A motion platform's upper frame yaws 10° each way about a vertical pin, and its front corners roll on the floor frame. Design the running surface under one front corner.

Datum: the pin's axis. A floor tube 40 mm wide, its corners rounded to 4 mm, runs straight out sideways from it, with its flat top centred on the pin. The roller is polyurethane, 64 mm in diameter and 36 mm wide, with a 32 mm flat tread. Its centre is 252 mm from the pin and its axle always points at the pin, so it travels 44 mm to each side of the tube's centre line. It presses down with up to 800 N, anywhere in that travel.

Dry indoor use. The surface may be joined permanently to the tube. We need 800 a year.

The roller runs 24 mm past each edge of the tube, so the tube's own top is too narrow and a wider plate has to overhang it.

I use a flat plate of S235, 90 × 122 × 4 mm, laser-cut, welded to the tube and powder-coated. The 122 mm lies along the roller's path. The path needs 88 mm between end positions, which leaves at least 13 mm beyond the line of contact at each end.

Across the path, 90 mm leaves more than 20 mm on each side of the tread and lets the load spread. The tube's rounded corners leave a flat 32 mm wide under the plate, so at the end of travel 800 N × 28 mm = 22 N m acts on about 85 mm of width. At 4 mm thick that is 99 MPa, well below the 235 MPa yield.

The corners have an 8 mm radius, since the plate sticks out near the floor. There are no holes, so the tread meets no edge on its way.

CAD program (CadQuery, mm):

```python
"""Front track, for the right corner. The origin is the middle of its underside, 249 mm out from the pin's axis and 1 mm behind the tube's centre line.
x points outward, y forward and z up. FRONT_TRACK has x from the pin, but y from 400 mm behind it."""

import cadquery as cq

TRACK_T, TRACK_R = 4, 8
FRONT_TRACK = ((204, 294), (338, 460))


def track_blank(span):
    return (
        cq.Workplane("XY")
        .rect(span[0][1] - span[0][0], span[1][1] - span[1][0])
        .extrude(TRACK_T)
        .edges("|Z")
        .fillet(TRACK_R)
    )


result = track_blank(FRONT_TRACK)
```
